A small purge valve stands above a gas line on one upright tube, which is its only support.

- Datum: lower end of the tube, z up.
- Lower neighbour: a tee branch, 6.35 mm outside. Upper neighbour: the valve's inlet stub, also 6.35 outside. Both will be bored to match the tube.
- Both ends are butt welded by a head that clamps 6.5 mm on each side of a seam.
- The valve's knob has a horizontal axis, 38.5 mm above the datum; its face is 58.5 mm out from the tube's axis.
- A hand may turn the knob with 2 N m while leaning on it with 30 N in any direction. Nothing may bend for good.
- Purge flow is small. Inert gas, up to 17.2 bar.
- Yearly need: 1,200.

The hand sizes this tube, not the gas. A 30 N sideways push bends the lower weld with 30 × 38.5 = 1.2 N m, and the knob's 2 N m adds to it. The same push twists the tube with 30 × 58.5 = 1.8 N m.

With the usual 4.6 mm bore, the combined stress is about 192 MPa. Annealed 316L, which is what a weld leaves, yields at about 170. A 3.1 mm bore brings the stress down to about 148 MPa and still passes a purge flow.

The tube is 16 mm long: 13 mm for the two welding heads and 3 mm between them. More height would only lengthen the lever.

It is turned from 316L bar, drilled and honed, since so thick a wall is easily made from solid. The ends are faced square for welding without filler.

CAD program (FreeCAD, mm):

```python
"""Riser tube."""

import FreeCAD as App
import Part
from FreeCAD import Vector

RISER_L = 16
RISER = dict(tube=6.35, bore=3.1)  # heavy wall: it bears the hand's torque on the purge valve


def ring(outside, inside, length):
    return Part.makeCylinder(outside / 2, length).cut(Part.makeCylinder(inside / 2, length))


size = RISER
length = RISER_L

result = ring(size["tube"], size["bore"], length)
Part.show(result)
```
